Your part carries 20 A of charging current from a contact bar at the robot's face to a cable lug inside, and clamps the bar in place.

Datum: the back face of a plastic insulating block. The block is 6 mm thick here and has a 10.5 mm hole. The bar, 6 mm of copper with a 5.5 mm hole, lies on the block's front. An M5x20 countersunk screw comes through the bar towards you. On two of the four, an M5x8 button screw holds a lug 1 mm thick at the rear end; the other two only clamp the bar. Behind the block a steel plate, 5 mm thick, has a 22 mm hole round your axis.

The joint must stay tight for years even though the plastic creeps, and the fitter must be able to hold the part while tightening. Four per robot, 1,200 a year.

If the screw squeezed bar and post together through plastic, creep would loosen the joint and it would heat up. So a 10 mm neck passes through the block and bears on the copper itself. The neck is as long as the block is thick, 6 mm; its tolerance must lie on the long side.

The body is 14 mm hexagon brass, which a spanner holds. Its corners measure 16.2 mm, so 2.9 mm of air remains to the steel plate. It stands 20 mm behind the block, clear of that plate for the lug.

One M5 thread runs right through. The front screw enters 14 mm and the rear one 7 mm of the 26 mm, so they never meet.

C360 turns cleanly from bar, which matters at 1,200 a year. Both contact faces are turned flat, and the post is tinned against tarnish.

CAD program (FreeCAD, mm):

```python
"""Terminal post."""

import math

import FreeCAD as App
import Part
from FreeCAD import Vector

INSULATOR_WEB = 6
TERMINAL_L = 20
TERMINAL_FLATS = 14
TERMINAL_NECK = 10


def hexagon(flats, z=0):
    r = flats / 2 / math.cos(math.radians(30))
    points = [Vector(r * math.cos(math.radians(60 * i)), r * math.sin(math.radians(60 * i)), z) for i in range(6)]
    return Part.Face(Part.makePolygon(points + points[:1]))


def half_section(*points):
    """Of a round piece, from (diameter, z) corners."""
    corners = [Vector(d / 2, 0, z) for d, z in points]
    return Part.Face(Part.makePolygon(corners + corners[:1]))


TERMINAL_OUTSIDE = [(TERMINAL_NECK - 0.6, -INSULATOR_WEB), (TERMINAL_NECK, 0.3 - INSULATOR_WEB), (TERMINAL_NECK, 0)]

post = hexagon(TERMINAL_FLATS).extrude(Vector(0, 0, TERMINAL_L))
neck = half_section((0, -INSULATOR_WEB), *TERMINAL_OUTSIDE, (0, 0)).revolve(Vector(0, 0, 0), Vector(0, 0, 1), 360)
post = post.fuse(neck)
post = post.cut(Part.makeCylinder(5 / 2, INSULATOR_WEB + TERMINAL_L + 2, Vector(0, 0, -INSULATOR_WEB - 1)))

result = post.removeSplitter()
Part.show(result)
```
